Users set the scribing force by squeezing a spring round the cutter shaft, and read it where a black washer's edge stands against a scale. Please design that scale. It rides up and down with the shaft.

Heights are from the cutter holder's top face, radii from the shaft's axis.
- Shaft: 4.02 mm across.
- Spacer: fixed on the shaft, its underside flat to 7.4 mm across and 0.8 mm above the holder. The scale is held in this gap, and must stay on the shaft when the holder is taken off.
- Washer: 12 mm across. Its upper edge stands at 19.5 mm for zero and drops 1 mm for each 10 N, to 14.5 mm at 50 N. It must not touch the scale, and its rim must be visible beside the marks.

Leave room for printed figures. The scale carries no working load. It gets glass dust and isopropanol wipes. Yearly need: 200.

The gap under the spacer fixes the sheet at 0.8 mm. Brass C260 bends at an inside radius equal to that thickness, does not rust, and is a light ground for a black pointer. The blank is laser cut and engraved flat, then bent once.

The foot has an eye 7 mm across with a 4.3 mm hole. The eye lies wholly on the spacer's 7.4 mm flat and is bonded there, so it stays when the holder drops away.

The blade rises to 22 mm, 2.5 mm above the zero mark. Its inner face is 6.5 mm from the axis, and its reading edge is set 2 mm to one side. A 10 mm blade centred on the shaft would hide most of the 12 mm washer; this one leaves the rim in view beside the marks. The nearest corner is 6.8 mm from the axis, 0.8 mm clear of the washer.

Six marks, 1 mm apart from 19.5 down to 14.5 mm, start at that edge. They are 4 mm long and 0.3 mm deep, which leaves 6 mm of width for figures.

The part in build123d (millimetres):

```python
"""Force scale. A blade on a bent foot."""

from math import cos, radians, sin
from build123d import *

TICK_W, TICK_DEPTH = 0.25, 0.3
PITCH, DIAL_TRAVEL = 0.5, 5
HEIGHT_SET = FORCE_SET = PITCH  # SPRING_L is taken with the washer FORCE_SET below its zero
POINTER_T = 1.5
SPACER_T = 1.2
SPRING_L = 15.5
SHAFT_CLEAR = 4.3
SCALE_W = 10
SCALE_H = 22
SCALE_T = 0.8
SCALE_OFFSET, SCALE_EDGE = 6.5, 2
SCALE_EYE, SCALE_TAB = 7, 7  # its foot lies round the shaft, between spacer and holder
SCALE_TICKS = [SCALE_T + SPACER_T + SPRING_L + FORCE_SET + POINTER_T - mm for mm in range(DIAL_TRAVEL + 1)]  # 10 N apart, read at the washer's top edge
SCALE_TICK_L = 4


def polar(r, angle):
    return r * cos(radians(angle)), r * sin(radians(angle))


def scale_foot():
    """From the eye to where the bend begins."""
    r, heel = SCALE_EYE / 2, SCALE_OFFSET - SCALE_T
    with BuildSketch() as foot:
        Circle(r)
        Polygon(polar(r, -30), (heel, SCALE_EDGE), (heel, SCALE_EDGE + SCALE_TAB), (r, SCALE_EDGE + SCALE_TAB), polar(r, 135), align=None)
        Circle(SHAFT_CLEAR / 2, mode=Mode.SUBTRACT)
    return foot.sketch


foot, bend = scale_foot(), 2 * SCALE_T
with BuildPart() as blade:
    extrude(foot, SCALE_T)
    with BuildSketch(Plane.XZ.offset(-SCALE_EDGE)):
        with Locations((SCALE_OFFSET - SCALE_T, bend)):
            Circle(bend)
            Circle(SCALE_T, mode=Mode.SUBTRACT)
            Rectangle(bend, bend, align=(Align.MIN, Align.MAX), mode=Mode.INTERSECT)
        with Locations((SCALE_OFFSET, bend)):
            Rectangle(SCALE_T, SCALE_T, align=Align.MIN)
    extrude(amount=-SCALE_TAB)
    with Locations((SCALE_OFFSET, SCALE_EDGE, bend + SCALE_T)):
        Box(SCALE_T, SCALE_W, SCALE_H - bend - SCALE_T, align=Align.MIN)
    with Locations(*[(SCALE_OFFSET + SCALE_T, SCALE_EDGE + SCALE_TICK_L / 2, z) for z in SCALE_TICKS]):
        Box(2 * TICK_DEPTH, SCALE_TICK_L, TICK_W, mode=Mode.SUBTRACT)

result = blade.part
```
